Two plates of a test rig each carry one bearing of the same shaft, and must stand 52 mm apart, face to face. This part sets that distance at two points beside the shaft and also keeps the plates from shifting sideways, so that the bearings line up within a few minutes of arc over 59 mm.

Measured from the front plate's inner face: that plate is 5 mm thick, with a hole that is 8 H7 for 3.3 mm and then opens at 90 degrees to 11.4 mm at the outer face, for a countersunk screw. The rear plate begins at 52 mm; its hole is 8 H7 for 2.5 mm, then 5.5 mm. An M5 screw comes through each hole on the part's axis and can reach 11 mm past the plate's inner face.

The axis lies 8 mm inside the plates' long edges and, at one of the two points, only 6 mm inside the rear plate's end. Nothing may stick out there. Loads are the screws' clamping and a few hundred newtons sideways. Four a year.

Length and alignment both have to come from one piece, so everything that matters should be cut about one axis. That makes it a turned part, in 6061-T6.

The body is 11 mm round and 52 mm between its shoulders, which the plates clamp against. It stays inside the 12 mm that the rear plate's end allows, with 0.5 mm to spare at that edge. A spigot of 7.97 mm at each end slides into the 8 H7 hole. With 0.03 mm of play at each end the bearings stay within about 3 minutes of arc, where plain 5.5 mm screw holes would allow 15.

The spigots are 2 mm long: the rear hole is only 2.5 mm deep, and the front screw's head needs the rest of its plate. M5 threads run 15 mm deep from each end, past the screws' tips. They leave 1.5 mm of wall in the spigot. Chamfers of 0.5 mm lead spigots and screws in.

The model, in OpenSCAD:

```openscad
// Locating spacer.

$fn = 96;

PITCH = [[2, 0.4], [3, 0.5], [4, 0.7], [5, 0.8], [6, 1.0]];
RUN_OUT = 3;  // pitches drilled beyond a blind thread
LEAD_IN = 0.5;  // chamfer of bores, pilots and shaft ends
EDGE = 0.3;  // broken edge
SLIP = 0.03;  // comes off a pilot that slides into an H7 bore
GAP = 52;  // between two plates
SPACER_D = 11;
SPACER_TAP = 15;
LOCATOR_D = 8;  // their spigots sit in H7 holes of both plates, which lines up the bearing seats
LOCATOR_L = 2;
eps = 0.01;

// A blind thread down from the origin, with the drilled run-out below it.
module tapped(d, deep) {
    pitch = lookup(d, PITCH);
    translate([0, 0, -deep])
        cylinder(h = deep + eps, d = d);
    translate([0, 0, -deep - RUN_OUT * pitch])
        cylinder(h = deep + RUN_OUT * pitch + eps, d = d - pitch);
}

// The chamfer of a bore's mouth at the origin.
module lead_in(d) {
    translate([0, 0, -LEAD_IN])
        cylinder(h = LEAD_IN + eps, r1 = d / 2, r2 = d / 2 + LEAD_IN + eps);
}

// A shaft up from the origin, with both ends chamfered.
module shaft(d, h, c) {
    rotate_extrude()
        polygon([
            [0, 0], [d / 2 - c, 0], [d / 2, c],
            [d / 2, h - c], [d / 2 - c, h], [0, h]
        ]);
}

module threaded_end() {
    tapped(5, SPACER_TAP);
    lead_in(5);
}

difference() {
    union() {
        translate([0, 0, -LOCATOR_L])
            shaft(LOCATOR_D - SLIP, GAP + 2 * LOCATOR_L, LEAD_IN);
        shaft(SPACER_D, GAP, EDGE);
    }
    translate([0, 0, GAP + LOCATOR_L])
        threaded_end();
    translate([0, 0, -LOCATOR_L])
        rotate([180, 0, 0])
            threaded_end();
}
```
